- Keeps a sliding rod seal in place in the valve plate of a helium refrigerator. The seal fills its groove, and this part forms the groove's lower wall.
- Hole in the plate, measured up from its lower face: M18 x 1 thread to 6 mm, 17 mm plain bore to 8 mm, then the 15 mm seal bore, 3.5 mm long.
- Rod: hardened steel, 7.98 mm, on the same axis, with a 25 mm stroke at 72 rpm. A bush above the seal guides it.
- The displacer rises to 1 mm below the plate's lower face, so nothing may project.
- Load: in service, gas pushes the seal up, away from this part. At worst, with the cylinder empty, 2 MPa pushes it down: 2 x 126 mm² = 250 N.
- Dry helium, no oil. The seal is renewed after 10,000 hours, from below.
- 600 a year.

With only 1 mm between plate and displacer, the gland must end flush. It is 8 mm long, the depth of the hole up to the seal bore, and has no head. Two 2 mm holes on a 13 mm circle, 3 mm deep, take a pin spanner instead.

- **Nose, 16.5 mm across and 3.5 mm long.** It passes the 17 mm bore and stops on the shoulder round the seal bore. Tightening therefore fixes the groove at 3.5 mm and cannot crush the seal.
- **Thread, M18 x 1, 4.5 mm long.** Shear is about 250 N / (3.14 x 17 x 4 / 2) = 2.3 MPa. One turn loose would let the displacer strike the gland, so thread locker secures it: a low-strength grade, which the pin spanner can break when the seal is renewed.
- **Bore, 8.5 mm.** It clears the rod by 0.26 mm a side, so the bush alone guides.
- **Phosphor bronze, turned and threaded from bar.** If the bush wears and the rod touches, bronze will not score its hardened surface.

The part in CadQuery (millimetres):

```python
"""Gland."""

import cadquery as cq

EDGE = 0.5
ROD_CLEAR = 8.5
GLAND_THREAD = (18, 1)
GLAND_L = 8
GLAND_NOSE = (16.5, 3.5)
GLAND_PCD = 13
GLAND_HOLE = (2, 3)

pin_holes = (
    cq.Workplane("XY")
    .polarArray(GLAND_PCD / 2, 90, 360, 2)
    .circle(GLAND_HOLE[0] / 2)
    .extrude(GLAND_HOLE[1])
)

result = (
    cq.Workplane("XY")
    .circle(GLAND_THREAD[0] / 2)
    .extrude(GLAND_L - GLAND_NOSE[1])
    .faces(">Z")
    .edges()
    .chamfer(EDGE)
    .faces(">Z")
    .workplane()
    .circle(GLAND_NOSE[0] / 2)
    .extrude(GLAND_NOSE[1])
    .faces(">Z")
    .workplane()
    .hole(ROD_CLEAR)
    .cut(pin_holes)  # for a pin spanner
)
```
